On the front of a cabinet door, 3 mm thick trim frames a recessed field 212 mm wide and 323 mm high. A decorative cross fills the field, and this is its one unbroken arm, running through the centre from the top trim to the bottom trim. Two shorter arms butt against its long edges at the middle. It lies on the door slab, should be level with the frame around it, and carries no load. Steam and wet hands reach it. Make 20,000 a year.

The thing to avoid is a pointed end with two cuts to fit into each corner. At 26° from upright and 46 mm wide, the arm's ends reach 104.4 mm from the centre line, and the field's edge is at 106 mm. Each end therefore meets only the top or bottom trim and stops 1.6 mm short of the side.

One 26° cut per end is enough. The two cuts are parallel, so the saw keeps its setting. Along its axis the strip is 359 mm long. It is 3 mm MDF, level with the frame, with 0.8 mm bevels on its long front edges, glued to the slab and varnished.

The model, in CadQuery:

```python
"""Long diagonal."""

from math import cos, radians, tan
import cadquery as cq

DOOR_H = 403
TRIM_W, TRIM_T, TRIM_BEVEL = 40, 3, 0.8
FIELD_H = DOOR_H - 2 * TRIM_W
CROSS_W, CROSS_ANGLE = 46, 26  # diagonals, from the upright
CROSS_L = FIELD_H / cos(radians(CROSS_ANGLE))

width = CROSS_W
start = -CROSS_L / 2
end = CROSS_L / 2
start_mitre = CROSS_ANGLE
end_mitre = CROSS_ANGLE

strip = (
    cq.Workplane("XY")
    .box(width, 2 * DOOR_H, TRIM_T, centered=(True, True, False))
    .edges("|Y and >Z")
    .chamfer(TRIM_BEVEL)
)

# mitred outline, wider than the strip so that it only trims the ends
start_rise = width * tan(radians(start_mitre))
end_rise = width * tan(radians(end_mitre))
outline = (
    cq.Workplane("XY")
    .polyline(
        [
            (-width, start - start_rise),
            (width, start + start_rise),
            (width, end + end_rise),
            (-width, end - end_rise),
        ]
    )
    .close()
    .extrude(2 * TRIM_T, both=True)
)

result = strip.intersect(outline)
```
